Owners of this pool cleaner must free its swivel pipe with wet hands and no tools. The part they turn is yours.

Take the top of the body as zero, at the rim of a round seat 70 mm across that rises 2 degrees toward the middle. Through it stands a fixed neck, 49.6 mm across and 10 mm high, with 1.5 turns of right-hand thread: pitch 4, crest 52 mm, beginning at 2.3. An O-ring 56 x 1.5 goes between your part and the seat, so that it doesn't work loose.

The pipe's clip, 48.2 mm across, turns above the neck with its top at 18.2. It needs 0.4 mm of float and must be held down against 150 N. An acetal bush snaps in from above to guide the pipe; its sleeve is 45 mm, its barb 45.9 mm, and the barb's upper face lies 1.8 below the bush's flange. The next piece on the axis begins at 70.

Sun, chlorine, sand. 30,000 a year.

It is handled, stands in full sun and carries a thread, so I mould it in ASA along its axis, on a threaded core.

The bore has 0.2 mm of play on the thread and a lead-in at the mouth, since sand will get in. The flanks overlap by 1 mm; over 1.5 turns that is about 240 mm², so 150 N gives 0.6 MPa.

A lip at 18.6 catches the clip and leaves its 0.4 mm of float. The bush snaps past a land of 45.2 mm, with room for its barb below. The underside follows the 2 degree seat and has a groove that leaves the 1.5 mm O-ring 1.2 mm, a squeeze of a fifth; its friction locks the nut.

Outside, the nut is 70 mm at the foot and curves in to 55 mm at a height of 22 mm, which leaves ample room to run it back. For wet fingers there are 36 grooves, 2.4 mm wide. They run out at the top, so the mould draws them without slides, and they leave just over 2 mm outside the thread.

The model, in CadQuery:

```python
"""Hand nut. Its z is the station on the pipe's axis: the brief's zero, the rim of the seat, lies at z = 219."""

import math
import cadquery as cq

PLAY = 0.2  # a side, between mouldings
DRAFT = 0.75  # degrees, on the grip grooves
END_SLOPE = 0.035  # 2 degrees, on the seat and the nut's underside
THREAD_DEPTH, THREAD_CREST, THREAD_FLANK = 0.3, 0.27, 30
NUT_THREAD = dict(root=24.8, pitch=4, start=221.3, turns=1.5)  # radius of the male root; station of the ridge's start
NECK_AT = 219
CHAMBER_TO = 229
LOCATOR_FLANGE = 1.5
SWIVEL_FLOAT = 0.4
THRUST_AT = CHAMBER_TO + LOCATOR_FLANGE
CLIP_AT = 234.3
CLIP_THICK = 2.9
NUT_SIDE = [(35, NECK_AT), (33.4, 229), (27.6, 241)]
NUT_LIP_AT, NUT_LIP_R = CLIP_AT + CLIP_THICK + SWIVEL_FLOAT, 22.6
BUSH_BARB, BUSH_BARB_AT = 0.35, 239.3
LOCK_BORE, SMALL_CORD, SMALL_GLAND, SMALL_GLAND_WIDE = 56, 1.5, 1.2, 2  # O-ring 56 x 1.5, squeezed by a fifth under the nut, which it locks
LOCK_AT = NECK_AT + END_SLOPE * (NUT_SIDE[0][0] - (LOCK_BORE + SMALL_CORD) / 2) + SMALL_GLAND / 2
GROOVES = 36
GROOVE_WIDE = 2.4
SQUARE_TO_AXIS = cq.Plane(origin=(0, 0, 0), xDir=(0, -1, 0), normal=(-1, 0, 0))


def slope(degrees):
    return math.tan(math.radians(degrees))


def turned(profile):
    """A body of revolution about z from its corners (radius, z)."""
    return cq.Workplane(SQUARE_TO_AXIS).polyline(profile).close().revolve(360, (0, 0), (0, 1))


def crest_r(thread):
    return thread["root"] + THREAD_DEPTH * thread["pitch"]


def ridges(thread, play=0.0):
    """A right-hand thread in half turns, each to one side of x = 0; with play, its groove in the nut, which runs a turn further each way."""
    pitch, crest, root, further = thread["pitch"], crest_r(thread) + play, thread["root"] - 0.3, 2 if play else 0
    half = THREAD_CREST * pitch / 2 + 0.7 * play
    foot = half + (crest - root) * slope(THREAD_FLANK)
    ridge = (
        cq.Workplane("XZ")
        .polyline([(root, -foot), (crest, -half), (crest, half), (root, foot)])
        .close()
        .sweep(cq.Wire.makeHelix(pitch, pitch / 2, crest), isFrenet=True)
        .val()
    )
    return cq.Workplane("XY").newObject(
        [
            ridge.moved(cq.Location(cq.Vector(0, 0, thread["start"] + k * pitch / 2), cq.Vector(0, 0, 1), 90 + 180 * k))
            for k in range(-further, round(2 * thread["turns"]) + further)
        ]
    )


def threaded_bore(thread, mouth, end, beyond):
    """The room in a nut: a lead-in at its mouth, the thread as far as end."""
    minor, mouth_r = thread["root"] + PLAY, crest_r(thread) + PLAY + 0.1
    outside = mouth - 3 * thread["pitch"]
    thread_end = end - 0.3
    room = turned([(0, outside), (mouth_r, outside), (mouth_r, mouth + 0.4), (minor, mouth + 0.4 + mouth_r - minor), (minor, end), (0, end)])
    return (
        room.union(ridges(thread, PLAY))
        .cut(cq.Workplane("XY", origin=(0, 0, thread_end)).circle(2 * mouth_r).extrude(3 * thread["pitch"]))
        .union(turned([(0, thread_end), (minor, thread_end), *beyond, (0, beyond[-1][1])]))
    )


def grooves(floor_r, start, end, wide):
    """A ring of grip grooves that run out toward end."""
    spread = 2 * (end - start) * slope(DRAFT)
    groove = (
        cq.Workplane("XY", origin=(floor_r + 5, 0, start))
        .rect(10, wide)
        .workplane(offset=end - start)
        .rect(10 + spread, wide + spread)
        .loft(ruled=True)
        .val()
    )
    return cq.Workplane("XY").newObject(
        [groove.moved(cq.Location(cq.Vector(0, 0, 0), cq.Vector(0, 0, 1), k * 360 / GROOVES)) for k in range(GROOVES)]
    )


def hand_nut_forms():
    """The hand nut's outside and its bore."""
    top, gland_r, barb_room = NUT_SIDE[2][1], LOCK_BORE / 2 + 0.1, NUT_LIP_R + BUSH_BARB + PLAY
    blank = (
        cq.Workplane("XZ")
        .moveTo(*NUT_SIDE[0])
        .threePointArc(NUT_SIDE[1], NUT_SIDE[2])
        .lineTo(0, top)
        .lineTo(0, NECK_AT + END_SLOPE * NUT_SIDE[0][0])
        .close()
        .revolve(360, (0, 0), (0, 1))
    )
    gland = (
        cq.Workplane("XY", origin=(0, 0, LOCK_AT + SMALL_GLAND / 2))
        .circle(gland_r + SMALL_GLAND_WIDE)
        .circle(gland_r)
        .extrude(-2 * SMALL_GLAND)
    )
    blank = blank.cut(gland).cut(grooves(crest_r(NUT_THREAD) + 2.6, NECK_AT + 2.6, top, GROOVE_WIDE))
    lip = [(NUT_THREAD["root"] + 0.1, NUT_LIP_AT), (barb_room, NUT_LIP_AT), (barb_room, BUSH_BARB_AT), (NUT_LIP_R, BUSH_BARB_AT), (NUT_LIP_R - 0.02, top)]
    return blank, threaded_bore(NUT_THREAD, NECK_AT, THRUST_AT, lip)


blank, bore = hand_nut_forms()
result = blank.cut(bore)
```
